- Job: carries the foot of a suspension spring on a wheel carrier that slides along a fixed post, and meets the bump stop.
- Datum: the carrier's top face, on the post's axis.
- Post: 12 mm, hardened and ground; the part moves along it with the carrier.
- Carrier: 30 mm wide, post in its middle. A ball bush of 21 mm lies 1 mm below the face, in a bore whose mouth is 22 mm.
- Spring: 22 mm outside, 2 mm wire. Its upper end is fixed 69 mm above the datum, and it must be 66 mm long at rest.
- Bump stop: a rubber ring 16 mm outside, lower face 26 mm above the datum. Contact must come after 20 mm of travel.
- Loads: 60 N from the spring at rest, 85 N at full bump; up to 375 N through the stop.
- Indoors, dusty floors. 1,200 a year.

Two heights follow from the travel. The spring's foot must lie 69 − 66 = 3 mm above the carrier, and the stop must be met at 26 − 20 = 6 mm. So the part is a 3 mm flange with a 3 mm nose.

The flange is 26 mm across. It bridges the 22 mm mouth of the bore, rests on the metal round it, and covers the ball bush against dust. It stays inside the carrier's 30 mm. The nose is 17.5 mm, a quarter of a millimetre clear of the spring all round, with a bevel so that the coil finds its place.

The bore is 12.3 mm, so the seat never clamps the post. Acetal will not score the ground surface if it touches. At the stop, 375 N on the 82 mm² under the rubber is 4.6 MPa, little for acetal.

All its faces are round about one axis, so it is turned, drilled and parted off from bar in one chucking.

CAD program (CadQuery, mm):

```python
"""Spring seat. Centres the spring's foot on the carrier, and covers the upper ball bush."""

import cadquery as cq

GUIDE_D = 12
SEAT_D = 26
SEAT_T = 3
SEAT_NOSE = 3
BUFFER_D = 16
SEAT_BORE = GUIDE_D + 0.3
SEAT_OUTSIDE = [(SEAT_D, 0), (SEAT_D, SEAT_T), (BUFFER_D + 1.5, SEAT_T), (BUFFER_D + 1.5, SEAT_T + SEAT_NOSE - 0.5), (BUFFER_D + 0.5, SEAT_T + SEAT_NOSE)]
profile = [(SEAT_BORE, 0), *SEAT_OUTSIDE, (SEAT_BORE, SEAT_T + SEAT_NOSE)]

result = (
    cq.Workplane("XZ")
    .polyline([(d / 2, z) for d, z in profile])
    .close()
    .revolve(360, (0, 0, 0), (0, 1, 0))
)
```
